We need the piece that grips a drone's arm tube between two flat plates. It is fitted in pairs, one from above and one from below.

Datum is the tube's centre line. The tube is an octagon 26 mm wide and 40 mm high, its corners cut by 7 mm and rounded to 3 mm; it varies by 0.15 mm either way across its flats. The plates' inner faces lie 22 mm above and below. Two M3 bolts pass vertically through plates and clamp, 16.5 mm to each side. One plate ends 4.5 mm beyond the bolts' line, so keep within 9 mm along the tube, centred on the bolts.

In the worst manoeuvre the tube presses on one half with 1.4 kN, toward its plate. Outdoor use, -20 to 60 °C. 960 a year.

The pair must close on a tube that varies in size, and pass 1.4 kN into a plate. Each half therefore stops 0.3 mm short of the centre line. The 0.6 mm gap lets the bolts take up an undersized tube.

The bore has the octagon's nominal height and its 7 mm corner cuts, but is 26.3 mm wide, which gives a nominal tube 0.15 mm a side. The largest tube is 26.15 mm wide and would jam in a 26 mm bore by 0.15 mm, since the gap gives nothing sideways. Above the tube 2 mm of metal remains, backed by the plate, so it is squeezed and not bent. At 6 mm along the tube, the flat alone bears on about 57 mm²: 1,400 / 57 = 25 MPa, which is easy for 7075-T6.

The profile is milled from plate in one outline, with 3.4 mm bolt holes drilled in a jig. Between bore and bolt hole 1.65 mm is left. The body is 40 mm wide and its foot 43 mm, which thickens the wall outside each bolt from 1.8 to 3.3 mm. A 2 mm hole also runs in from each side to the bolt hole.

CAD program (CadQuery, mm):

```python
"""Clamp half."""

import cadquery as cq

PLATE_GAP = 44
TUBE_W, TUBE_H, TUBE_CHAMFER, TUBE_R = 26, 40, 7, 3
CLAMP_L = 6
CLAMP_W = 40
CLAMP_BOLT_Y = 16.5
CLAMP_GAP = 0.6
CLAMP_PLAY = 0.15  # a side, across the tube's width only: the largest tube is 26.15 wide
SIDES = (1, -1)
CLEAR = {2.2: 2.4, 2.5: 2.8, 3: 3.4, 4: 4.5, 5: 5.5}


def both_sides(half):
    """Corners on the side of +u, and their mirror images."""
    return half + [(-u, v) for u, v in half[::-1]]


side, top = CLAMP_W / 2, PLATE_GAP / 2

tube = (
    cq.Workplane("YZ")
    .rect(TUBE_W + 2 * CLAMP_PLAY, TUBE_H)
    .extrude(CLAMP_L, both=True)
    .edges("|X").chamfer(TUBE_CHAMFER)
    .edges("|X").fillet(TUBE_R)
)

side_holes = (
    cq.Workplane("XZ", origin=(0, -CLAMP_BOLT_Y, 0))
    .center(0, top - 4)
    .circle(2 / 2)
    .extrude(side - CLAMP_BOLT_Y)
    .mirror("XZ", union=True)
)

result = (
    cq.Workplane("YZ")
    .polyline(both_sides([(side + 1.5, CLAMP_GAP / 2), (side + 1.5, 4), (side, 5.5), (side, top)]))
    .close()
    .extrude(CLAMP_L / 2, both=True)
    .cut(tube)
    .copyWorkplane(cq.Workplane("XY", origin=(0, 0, top)))
    .pushPoints([(0, s * CLAMP_BOLT_Y) for s in SIDES])
    .hole(CLEAR[3])
    .cut(side_holes)
)
```
